Background: a robot's ball caster has a 12 mm steel ball that runs under four 3 mm balls. This part closes the caster and takes the load from the small balls. Datum: the large ball's centre.

- The small balls' centres are 5.2 mm out and 5.4 mm up, at 45°, 135°, 225° and 315°. Together they push up with 19 N at worst.
- The large ball must never touch this part.
- The housing below has its top face at 8.5 mm and a round bore of 12.4 mm. Four slots, 2.5 mm wide, cut the bore's wall at the small balls' angles; the balls reach into them, and the slots' edges take their outward push. Its outline is a 16.2 mm circle with ears of 2.4 mm radius, 8.25 mm either side.
- A spacer rests on top at 9.5 mm. Its bore is 11 mm, and this part has to centre it.
- 2 mm screws pass through both ears.
- The balls turn dry, in dust.
- One per robot, 20,000 a year.

Each small ball pushes up with only 4.8 N, but it turns in its seat without grease. Moulded acetal suits both.

A 1 mm flange with the housing's outline fills the gap between housing and spacer. Below it, a 12.1 mm plug enters the bore with about 0.15 mm a side. Four round seats in the plug's underside, 0.04 mm larger than the balls, hold them down.

A shallow hollow in the middle keeps 0.5 mm above the large ball. The small balls therefore carry the load even if the moulding varies a little.

On top, a 10.8 mm spigot, 0.8 mm high and tapered, centres the spacer. Plug and spigot together would make a thick lump that shrinks unevenly, so a 7.4 mm recess from above leaves a floor of 1.5 mm, or 1.25 mm over the hollow. The screw holes are 2.3 mm.

The part in build123d (millimetres):

```python
"""Caster cap. About the ball's centre. Its plug enters the housing and seats the small balls; its spigot centres the spacer."""

from math import cos, radians, sin
from build123d import *

SIDES = (-1, 1)  # the robot's right, then its left
UP = (Align.CENTER, Align.CENTER, Align.MIN)
LEAD_IN = 0.3
RUN_PLAY = 0.04
M2_CLEAR = 2.3
CASTER_Y = -38.8
BALL_D = 12
CASTER_D = 16.2
CASTER_EAR_R = 2.4
CASTER_BLEND_R = 1.5
CASTER_HOLES = 16.5
CUP_TOP = 8.5
SLOT_ANGLES = (45, 135, 225, 315)
ROLLER_D, ROLLER_ANGLE = 3, 46
CAP_T = 1
BALL_HEADROOM = 0.5  # the small balls carry the load, whatever the moulding's scatter
PLUG_D, PLUG_AT, CAP_CORE_D, CAP_FLOOR, SPIGOT_H, SPIGOT_PLAY, SPACER_BORE = 12.1, 6.25, 7.4, 1.5, 0.8, 0.2, 11
ROLLER_OUT, ROLLER_UP = ((BALL_D + ROLLER_D) / 2 * f(radians(ROLLER_ANGLE)) for f in (cos, sin))
ROLLERS = [(ROLLER_OUT * cos(radians(a)), ROLLER_OUT * sin(radians(a)), ROLLER_UP) for a in SLOT_ANGLES]
CASTER_SCREWS = [(s * CASTER_HOLES / 2, CASTER_Y) for s in SIDES]


def at_height(z):
    return Plane.XY.offset(z)


def caster_outline():
    with BuildSketch() as outline:
        Circle(CASTER_D / 2)
        with GridLocations(CASTER_HOLES, 0, 2, 1):
            Circle(CASTER_EAR_R)
        fillet([v for v in outline.vertices() if abs(v.Y) > 0.1], CASTER_BLEND_R)
    return outline.sketch


with BuildPart() as cap:
    extrude(at_height(CUP_TOP) * caster_outline(), CAP_T)
    with Locations((0, 0, PLUG_AT)):
        Cone(PLUG_D / 2 - LEAD_IN, PLUG_D / 2, CUP_TOP - PLUG_AT, align=UP)
    with Locations((0, 0, CUP_TOP + CAP_T)):
        spigot = (SPACER_BORE - SPIGOT_PLAY) / 2
        Cone(spigot, spigot - LEAD_IN, SPIGOT_H, align=UP)
    with Locations((0, 0, PLUG_AT + CAP_FLOOR)):
        Cone(CAP_CORE_D / 2 - LEAD_IN, CAP_CORE_D / 2, CUP_TOP + CAP_T + SPIGOT_H - PLUG_AT - CAP_FLOOR, align=UP, mode=Mode.SUBTRACT)
    Sphere(BALL_D / 2 + BALL_HEADROOM, mode=Mode.SUBTRACT)
    with Locations(*ROLLERS):
        Sphere(ROLLER_D / 2 + RUN_PLAY / 2, mode=Mode.SUBTRACT)
    with Locations(*[(x, 0, CUP_TOP) for x, _ in CASTER_SCREWS]):
        Cylinder(M2_CLEAR / 2, CAP_T, align=UP, mode=Mode.SUBTRACT)

result = cap.part
```
